The end of a prosthetic thumb turns on a cross joint and carries a rubber pad. Measures start at the joint axis, forward to the tip.
- The joint is a steel sleeve of 4.0 mm through two ears. They are 10.0 mm apart inside and 17.8 mm outside, with ends rounded to 4.2 mm.
- A flat rod, 2.5 mm thick with an eye of 2.2 mm radius, bends the tip by about 21°. Its pin, 2.5 x 8 mm, lies 3.0 mm forward and 3.9 mm toward the pad, and turns in this part.
- The pad's flat back lies 2 mm on the pad side of the axis and starts 8.2 mm forward. From 18 mm forward it slopes at 45° over the crown. It has an 8 x 7 mm pocket, 2 mm deep, centred at 13.6 mm.
- 40 N on the pad puts about 130 N on the rod.
- It should look like the end of a small thumb.
- 300 a year.

A thumb-shaped body with a narrow slot and crossing bores would need a mould with several slides. At 300 a year I print it in PA12 and ream the two bores.

A lug 9.6 mm wide goes between the ears with 0.2 mm at each side, and turns on the sleeve in a 4.05 mm bore. Beside it the body is hollowed to a 4.6 mm radius, so the rounded ears have 0.4 mm as it bends. A bevel on the pad side gives the ears' roots room too.

The rod enters a slot 2.9 mm wide. Its pin bears on 2.55 mm at each side, so 130 N gives about 10 MPa, which printed polyamide bears.

The pad's seat follows the pad over the crown, so rubber meets the object at the very tip as well. A raised oval, 7.8 x 6.8 mm and 0.8 mm high, locates the pad for gluing. The back has a flat nail.

CAD program (CadQuery, mm):

```python
"""Thumb tip."""

import math
import cadquery as cq

PLAY = 0.05  # of running fits
SEAM_WIDTH, SEAM_DEPTH = 0.5, 0.3
MIDDLE_PIN = 2.5
ROD_THICK = 2.5
THUMB_JOINT, THUMB_TIP_REST = (1.5, 63), 26
THUMB_ROD_TIP = (6.3, 64)
THUMB_ROD_EYE = 2.2
THUMB_EAR = 4.2
TIP_HALF = 4.8
TIP_ROWS = [(3, -8.9, 8.9, -6, 8.4, 2.8, 0.5), (11, -8.9, 8.9, -6, 8.2, 2.5, 0.5), (16, -8.3, 8.3, -5.6, 6.9, 2.3, 0.5), (26.5, -7.6, 7.6, -5.1, 5.7, 2.3, 0.5)]
TIP_DOME, THUMB_PAD_FROM, THUMB_PAD_SEAT, THUMB_PAD_POCKET, THUMB_PAD_POCKET_AT = 7.5, 8, 2, (8, 7, 2), 13.6
CROWN_FROM, TIP_SCREW = 18, (6.6, -3, 7)  # from this z the pad wraps over the crown; the recess beside the nail
SLEEVE_D = 4
REST = math.radians(THUMB_TIP_REST)
PIN_Y, PIN_Z = THUMB_ROD_TIP[0] - THUMB_JOINT[0], THUMB_ROD_TIP[1] - THUMB_JOINT[1]
TIP_PIN = (PIN_Y * math.cos(REST) - PIN_Z * math.sin(REST), PIN_Y * math.sin(REST) + PIN_Z * math.cos(REST))


def belt(*wheels):
    """The outline in y and z of a belt that runs anticlockwise round wheels (u, v, radius)."""
    spans = []
    for (u0, v0, r0), (u1, v1, r1) in zip(wheels, wheels[1:] + wheels[:1]):
        spans.append(math.atan2(v1 - v0, u1 - u0) + math.asin((r0 - r1) / math.hypot(u1 - u0, v1 - v0)))
    rim = lambda wheel, a: (wheel[0] + wheel[2] * math.sin(a), wheel[1] - wheel[2] * math.cos(a))
    path = cq.Workplane("YZ").moveTo(*rim(wheels[0], spans[-1]))
    for k, wheel in enumerate(wheels):
        come, go = spans[k - 1], spans[k]
        if k:
            path = path.lineTo(*rim(wheel, come))
        wrap = (go - come) % math.tau
        path = path.threePointArc(rim(wheel, come + wrap / 2), rim(wheel, go))
    return path.close()


def cross_pin(d, y, z):
    """A cylinder along x, right through, at y, z."""
    return cq.Workplane("YZ").center(y, z).circle(d / 2).extrude(30, both=True)


def section(z, x0, x1, y0, y1, n, mid):
    """The outline across Z at z: x0 to x1 wide at y = mid, y0 to y1 high. n: 2 an ellipse, 6 nearly square."""
    x, half, edges = (x0 + x1) / 2, (x1 - x0) / 2, []
    for high in (y1 - mid, y0 - mid):
        turns = [k * math.pi / 400 for k in range(401)]
        rise = [abs(math.sin(t)) ** (2 / n) if 0 < k < 400 else 0 for k, t in enumerate(turns)]
        fine = [cq.Vector(x + half * math.copysign(abs(math.cos(t)) ** (2 / n), math.cos(t)), mid + high * r, z) for t, r in zip(turns, rise)]
        run = [0]
        for a, b in zip(fine, fine[1:]):
            run.append(run[-1] + (b - a).Length)
        between = []
        for k in range(1, 12):
            s = run[-1] * k / 12
            i = sum(r <= s for r in run) - 1
            between.append(fine[i] + (fine[i + 1] - fine[i]) * ((s - run[i]) / (run[i + 1] - run[i])))
        ways = [cq.Vector(0, math.copysign(run[-1] / 12, way * high), 0) for way in (1, -1)]
        edges.append(cq.Edge.makeSpline([fine[0], *between, fine[-1]], ways, parameters=list(range(13)), scale=False))
    return cq.Wire.assembleEdges(edges)


def dome(row, depth):
    """Rows that close the upper end over depth."""
    z, x0, x1, y0, y1, n, mid = row
    x, out = (x0 + x1) / 2, []
    for f in (1, 0.99, 0.97, 0.93, 0.87, 0.8, 0.7, 0.6, 0.5, 0.4, 0.3, 0.2, 0.12):
        out.append((z - depth * (1 - math.sqrt(1 - f * f)), x + (x0 - x) * f, x + (x1 - x) * f,
                    mid + (y0 - mid) * f, mid + (y1 - mid) * f, n, mid))
    return out


def even(rows, count=22):
    """Rows at even steps, on curves that pass through the given ones and never overshoot them."""
    steps = [math.hypot(b[0] - a[0], max(abs(v - u) for u, v in zip(a[1:5], b[1:5]))) for a, b in zip(rows, rows[1:])]
    rates = [[(v - u) / h for u, v in zip(a, b)] for a, b, h in zip(rows, rows[1:], steps)]
    slopes = [rates[0], *([2 * p * q / (p + q) if p * q > 0 else 0 for p, q in zip(a, b)] for a, b in zip(rates, rates[1:])), rates[-1]]
    out = []
    for i in range(count):
        s, k = i * sum(steps) / (count - 1), 0
        while k < len(steps) - 1 and s > steps[k]:
            s, k = s - steps[k], k + 1
        t, h = s / steps[k], steps[k]
        out.append([(1 + 2 * t) * (1 - t) ** 2 * a + t * (1 - t) ** 2 * h * p + t * t * (3 - 2 * t) * b + t * t * (t - 1) * h * q
                    for a, b, p, q in zip(rows[k], rows[k + 1], slopes[k], slopes[k + 1])])
    return out


def centre_seam(skin, y, z0, z1):
    """The seam on the middle plane of a skin, on its side toward -y of that y."""
    strip = cq.Workplane("XY", origin=(-SEAM_WIDTH / 2, y - 15, z0)).box(SEAM_WIDTH, 15, z1 - z0, centered=False)
    return strip.cut(skin.translate((0, SEAM_DEPTH, 0)))


rows = TIP_ROWS[:-1] + dome(TIP_ROWS[-1], TIP_DOME)
tip = cq.Workplane(obj=cq.Solid.makeLoft([section(*row) for row in even(rows)]))

thumb_pad_room = (
    cq.Workplane("YZ")
    .polyline([(THUMB_PAD_SEAT, THUMB_PAD_FROM), (15, THUMB_PAD_FROM), (15, CROWN_FROM + 10), (THUMB_PAD_SEAT - 10, CROWN_FROM + 10), (THUMB_PAD_SEAT, CROWN_FROM)])
    .close()
    .extrude(15, both=True)
)
tip = tip.cut(thumb_pad_room)

# locates the pad
tip = tip.union(
    cq.Workplane("XZ", origin=(0, THUMB_PAD_SEAT, 0))
    .center(0, THUMB_PAD_POCKET_AT)
    .slot2D(THUMB_PAD_POCKET[0] - 0.2, THUMB_PAD_POCKET[1] - 0.2, 90)
    .extrude(-0.8)
)

# nail
nail = cq.Solid.makeCone(7.5, 11.5, 3).rotate(cq.Vector(0, 0, 0), cq.Vector(1, 0, 0), 85).translate(cq.Vector(0, -4.3, 19))
tip = tip.cut(cq.Workplane(obj=nail))

tip = tip.cut(centre_seam(tip, -3, TIP_ROWS[0][0], CROWN_FROM + 6))
tip = tip.cut(cq.Workplane("YZ", origin=TIP_SCREW).circle(1).extrude(5))
tip = tip.cut(cross_pin(2 * THUMB_EAR + 0.8, 0, 0))

# clears the ears' roots when bent
tip = tip.cut(cq.Workplane("YZ").polyline([(2, 2.6), (10, 6.6), (10, 0), (2, 0)]).close().extrude(10, both=True))

tip = tip.union(belt((-4.4, -2.4, 1.2), (0, 0, 3.8), (*TIP_PIN, 2.6), (2, 5.5, 2), (-3.4, 4.5, 2)).extrude(TIP_HALF, both=True))
tip = tip.cut(belt((*TIP_PIN, THUMB_ROD_EYE + 0.4), (4, -6, 2), (12, 2, 3)).extrude(ROD_THICK / 2 + 0.2, both=True))
tip = tip.cut(cross_pin(SLEEVE_D + PLAY, 0, 0))
tip = tip.cut(cross_pin(MIDDLE_PIN + PLAY, *TIP_PIN))

result = tip
```
